A small air cylinder opens the vent valve of a suction head. It stands on top of a hollow aluminium stalk, and this part joins the two. Use the stalk's axis as the datum.

The stalk has a shoulder, 25 mm across, under the part, and above it a spigot of 20.05 mm with a 10 mm bore. The spigot reaches to 0.3 mm under the cylinder's foot, 9.5 mm above the shoulder, and also centres the cylinder: in its top 3.7 mm the bore widens to 16 mm, as a seat for the collar under the foot. The foot measures 32 x 50 mm, with two M5 threads 19 mm either side of the axis on its long centreline. The screws come from below.

The cylinder pushes and pulls with up to 295 N. When it pushes the valve open, it tries to lift itself off the stalk. The joint is never taken apart. When the head is drawn up, a frame wall passes one long side of the cylinder, 38 mm from the axis. Quantity: 200 a year.

Lifting off is the risk, so the plate grips the stalk by a press fit. Its hole is reamed to 20 mm for the 20.05 mm spigot. By estimate, that 0.05 mm of squeeze holds over 2 kN, against the 295 N that lift; a pull test will confirm it. Downward, the shoulder carries the load.

The thickness follows from the distance between shoulder and cylinder: 9.53 mm stock fills it. Being flat, the piece is laser-cut from 6061-T6, then drilled and reamed, tumbled and powder-coated, with the fit masked.

It is 58 mm wide, 4 mm more than the cylinder's foot needs on each side. Toward the passing wall it ends 20 mm from the axis, which leaves 10 mm of metal round the press fit and 18 mm of air; the opposite edge is at 36 mm. Two 5.5 mm holes take the M5 screws, whose play lets the spigot do the centring.

The part in build123d (millimetres):

```python
"""Cylinder plate. The stalk's axis stands at x = 228, y = 0; z = 0 lies on its shoulder, and the frame wall passes on the -x side."""

from typing import NamedTuple
from build123d import *

class Holes(NamedTuple):
    """Like holes, drilled into the plane "on" against its normal. d is the thread's size if they are tapped."""

    on: Plane
    at: list
    d: float
    depth: float
    tapped: float = 0
    reamed: bool = False
    pitch: float = 0


def grid_of(xs, ys):
    return [(x, y) for x in xs for y in ys]


def both(size):
    return -size, size


def facing(way, origin, x_dir=None):
    """The plane through origin that looks along a named axis."""
    normal = Vector(*((axis == way[1]) * (1 if way[0] == "+" else -1) for axis in "XYZ"))
    return Plane(origin, x_dir or ((0, 1, 0) if way[1] == "X" else (1, 0, 0)), normal)


def above(z):
    return facing("+Z", (0, 0, z))


MIDDLE = [(0, 0)]
PITCH = {3: 0.5, 4: 0.7, 5: 0.8, 6: 1, 8: 1.25, 10: 1.5, 12: 1.75, 16: 2, 20: 2.5, 24: 3}
CLEAR = {3: 3.4, 4: 4.5, 5: 5.5, 6: 6.6, 8: 9, 10: 11, 12: 13.5, 16: 17.5, 20: 22, 24: 26}
LEAD_IN = 1
LID = 9.53
VENT_X = 228
STALK = (25, 20, 12, 16)  # diameter, spigots, length of the lower one, seat of the cylinder's collar
CYLINDER_SCREWS = grid_of([VENT_X], both(19))


def rod(d, z0, z1, at=MIDDLE, on=Plane.XY, mode=Mode.ADD):
    add([on * Solid.make_cylinder(d / 2, abs(z1 - z0), Plane((x, y, min(z0, z1)))) for x, y in at], mode=mode)


def bore(d, z0, z1, at=MIDDLE, on=Plane.XY):
    rod(d, z0, z1, at, on, Mode.SUBTRACT)


def outline(corners, radius=0):
    """A face inside corners (x, y), or (x, y, radius) where a corner has a radius of its own."""
    with BuildSketch() as sketch:
        with BuildLine():
            Polyline([c[:2] for c in corners], close=True)
        make_face()
        for corner in corners:
            if r := corner[2] if len(corner) > 2 else radius:
                fillet(sketch.vertices().sort_by_distance((*corner[:2], 0))[0], r)
    return sketch.sketch.face()


def oblong(x0, x1, y0, y1, radius=0):
    return outline([(x0, y0), (x1, y0), (x1, y1), (x0, y1)], radius)


def prism(face, z0, z1, on=Plane.XY, mode=Mode.ADD):
    extrude(on.offset(z0) * face, z1 - z0, on.z_dir, mode=mode)


def turned(profile, on=Plane.XY, mode=Mode.ADD):
    """Revolves corners (diameter, z), or (diameter, z, radius), about the plane's normal."""
    face = Plane.XZ * outline([(d / 2, *rest) for d, *rest in profile])
    revolve(on * face, Axis(on.origin, on.z_dir), mode=mode)


def core_size(holes):
    return round(holes.d - (holes.pitch or PITCH[holes.d]) + 0.001, 1) if holes.tapped else holes.d


def drill(*groups):
    for holes in groups:
        core = core_size(holes)
        thread = [(holes.d, -holes.tapped), (core, -holes.tapped)] if 0 < holes.tapped < holes.depth else []
        wall = core if thread else holes.d
        with BuildPart() as hole:
            turned([(0, 0), (holes.d, 0), *thread, (wall, -holes.depth), (0, -holes.depth - 0.3 * core)])
        add([holes.on * (Pos(x, y) * hole.part.solid()) for x, y in holes.at], mode=Mode.SUBTRACT)


def machine(cuts):
    for cut in cuts:
        if isinstance(cut, Holes):
            drill(cut)
        elif cut.fit:
            for x, y in cut.at:
                turned([(0, 0), (cut.d, 0), (cut.d, cut.height - LEAD_IN), (cut.d + 2 * LEAD_IN, cut.height), (0, cut.height)], Plane(cut.on.location * Pos(x, y)), Mode.SUBTRACT)
        else:
            bore(cut.d, 0, cut.height, cut.at, cut.on)


def plate(blank, thickness, cuts=()):
    with BuildPart() as piece:
        prism(blank, 0, thickness)
        machine(cuts)
    return piece.part


def cylinder_plate():
    return oblong(VENT_X - 20, VENT_X + 36, -29, 29, 4), LID, [Holes(above(LID), [(VENT_X, 0)], STALK[1], LID + 2, reamed=True), Holes(above(LID), CYLINDER_SCREWS, CLEAR[5], LID + 1)]


result = plate(*cylinder_plate())
```
